Two small servos are screwed down onto a 3 mm plywood tray deep inside a drone's pod. Once the pod is shut, nobody can reach under the tray to hold a nut. Design one part that keeps all four M2 nuts in place for good.

Datum: the tray's underside, midway between the four screws; x runs along the pod, in mm.
- Screws at x = ±3 and ±34, on the centre line. Their tips reach 3.5 below the tray.
- Nuts: 4 across flats, 1.6 high.
- The servo bodies, 23 x 10, pass down through the tray at x = ±18.5.
- The tray is 26 wide. Frames stand at x = -40.5 and x = 49.5.
- The tray can be drilled to locate the part.
- Servos are changed from above with one screwdriver, and the nuts must neither turn nor fall out.
- 50 a year.

One plate under the tray can hold all four nuts, so their spacing is fixed and only one piece has to be glued. It is 78 x 19 mm, with two openings of 23.8 x 10.8 mm for the servo bodies.

Each nut lies in a hexagon pocket 4.1 mm across and 1.8 mm deep, open toward the tray. The flats stop it turning. A 0.9 mm floor stops it dropping, with a 2.4 mm hole for the screw's tip. I turn the hexagons so that flats face each other along x, which leaves 1.9 mm of wall between the two middle pockets.

When a screw is tightened, the nut pulls up against the plywood. The plate carries no clamping force, only the nut's turning, so ASA is strong enough.

Two 3 mm pegs place the plate in 3.2 mm holes in the tray. They stand only 6.5 mm off the centre line, so their 0.1 mm of play all round lets the plate swing 0.5 mm at the outer nuts, and an M2 screw has only 0.2 mm of room in its 2.4 mm hole. So all four screws are run through the tray into their nuts, finger-tight, before the glue sets, and stay there until it has. It is printed solid on its floor, with pockets and pegs upward, so nothing needs support.

The part in OpenSCAD (millimetres):

```openscad
// Servo nut cage.

$fn = 96;

RIGHT = 1;
LEFT = -1;
SIDES = [RIGHT, LEFT];
SLOT_PLAY = 0.2;
LEAD_CHAMFER = 0.4;

// the cage under the tray holds the nuts
CAGE_FLOOR = 0.9;
CAGE_RIM = 5;
NUT_PLAY = 0.1;
PEG_D = 3;
PEG_L = 1.5;
PEG_Y = 6.5;

M2_NUT = [2, 4, 1.6];  // hole, across flats, height
TAIL_SERVO = [23, 10, 24];
EAR_PITCH = 31;
TAIL_AXIS = 6;
eps = 0.01;

// The two servos stand staggered, with their outputs toward each other.
function tail_servo_x(side) = side == RIGHT ? 499 : 474;

EARS_X = [for (side = SIDES, way = SIDES)
    tail_servo_x(side) - side * (-TAIL_AXIS + way * EAR_PITCH / 2)];
SERVO_CAGE = (min(EARS_X) + max(EARS_X)) / 2;
SERVO_WELLS = [for (side = SIDES) tail_servo_x(side) + side * TAIL_AXIS];

length = max(EARS_X) - min(EARS_X) + 2 * CAGE_RIM;
width = 2 * (PEG_Y + PEG_D);
corner_r = 2;
nuts = [for (x = EARS_X) x - SERVO_CAGE];
turn = 90;
wells = [for (x = SERVO_WELLS) x - SERVO_CAGE];

d = M2_NUT[0];
across = M2_NUT[1];
height = M2_NUT[2];
pocket = height + SLOT_PLAY;
thickness = pocket + CAGE_FLOOR;

module outline() {
    difference() {
        offset(r = corner_r)
            square([length - 2 * corner_r, width - 2 * corner_r], center = true);
        for (x = nuts)
            translate([x, 0])
                circle(d / 2 + SLOT_PLAY);
        for (x = wells)
            translate([x, 0])
                square([TAIL_SERVO[0] + 0.8, TAIL_SERVO[1] + 0.8], center = true);
    }
}

module nut_pocket() {
    translate([0, 0, -pocket])
        rotate(turn)
            cylinder(r = (across + NUT_PLAY) / 2 / cos(30), h = pocket + eps, $fn = 6);
}

module peg() {
    rotate_extrude()
        polygon([
            [0, -eps],
            [PEG_D / 2, -eps],
            [PEG_D / 2, PEG_L - LEAD_CHAMFER],
            [PEG_D / 2 - LEAD_CHAMFER, PEG_L],
            [0, PEG_L]
        ]);
}

module cage() {
    difference() {
        translate([0, 0, -thickness])
            linear_extrude(thickness)
                outline();
        for (x = nuts)
            translate([x, 0, 0])
                nut_pocket();
    }
    for (side = SIDES)
        translate([0, side * PEG_Y, 0])
            peg();
}

cage();
```
